Under a switch panel, a removable gland plate covers the cable opening. The joint between plate and floor must keep out dust and splashes.

- Datum: the centre of the opening, which is 280 x 120 mm with 14 mm corner radii.
- The gland plate is 320 x 158 mm with 6 mm corner radii, on the same centre.
- Six steel sleeves, 8 mm in diameter and 2 mm long, stand between floor and plate at x = 0 and ±151 mm, y = ±70 mm. The plate's screws pass through them and pull it down until the sleeves stop it.
- Cable glands need at least 270 x 110 mm free in the middle.
- The electrician takes the plate off, drills it and puts it back, so the seal must recover.
- Up to 40 °C, indoors, IP54.
- 1,000 a year.

The sleeves fix the closed joint at 2 mm, so the seal's free thickness sets how hard it is squeezed. I use 3 mm foam: (3 - 2) / 3 = 33%. The sleeves, not the electrician's screwdriver, decide the gap, so it is the same after the plate has been refitted. The squeeze then depends on how well the foam springs back, so it must be closed-cell EPDM with a low compression set. If a quarter of the 1 mm squeeze stays as set, the foam is 2.75 mm thick when refitted and is still squeezed by (2.75 - 2) / 2.75 = 27%.

The shape is flat with plain holes, which a steel-rule die cuts from sheet in one stroke. That tool is cheap enough for 1,000 a year.

The outline follows the gland plate, 320 x 158 mm. The middle is open for 272 x 112 mm, which leaves the glands their room and makes a frame 24 mm wide at the ends and 23 mm along the sides. Six 8 mm holes fit round the loose sleeves and keep them in line with the screws during fitting. At least 5 mm of foam remains between a hole and the outer edge, so the frame seals outside the screws as well.

CAD program (build123d, mm):

```python
"""Gland gasket."""

from build123d import *

GLAND_OPENING = (280, 120, 14)
GLAND_PLATE = (320, 158, 6)
GLAND_SCREWS = [(x, y) for x in (-151, 0, 151) for y in (-70, 70)]  # the plate's screws also earth it: their seats are kept free of paint
FOAM = 3


def drafted(sketch, plane, amount, angle, mode=Mode.ADD):
    """Extrudes a sketch from its plane, with draft on the sides."""
    bodies = extrude(sketch, amount, dir=plane.z_dir, mode=Mode.PRIVATE).solids()
    if angle:
        bodies = [body.draft(body.faces() - body.faces().filter_by(plane), plane, angle if amount > 0 else -angle) for body in bodies]
    add(bodies, mode=mode)


def pad(size, start, end, at=((0, 0),), draft=0, plane=Plane.XY, mode=Mode.ADD):
    """Extrudes a circle (d) or a rectangle (w, h[, r]) at each place; draft narrows it toward its end."""
    with BuildSketch(plane.offset(start)) as outline:
        with Locations(*at):
            if not isinstance(size, tuple):
                Circle(size / 2)
            elif len(size) == 2:
                Rectangle(*size)
            else:
                RectangleRounded(*size)
    drafted(outline.sketch, plane.offset(start), end - start, draft, mode)


def pocket(*sizes, **more):
    pad(*sizes, **more, mode=Mode.SUBTRACT)


def grown(size, by):
    """The same outline, larger all round."""
    if not isinstance(size, tuple):
        return size + 2 * by
    return (size[0] + 2 * by, size[1] + 2 * by, *[max(r + by, 0.5) for r in size[2:]])


with BuildPart() as gasket:
    pad(GLAND_PLATE, 0, FOAM)
    pocket(grown(GLAND_OPENING, -4), 0, FOAM)
    pocket(8, 0, FOAM, GLAND_SCREWS)

result = gasket.part
```
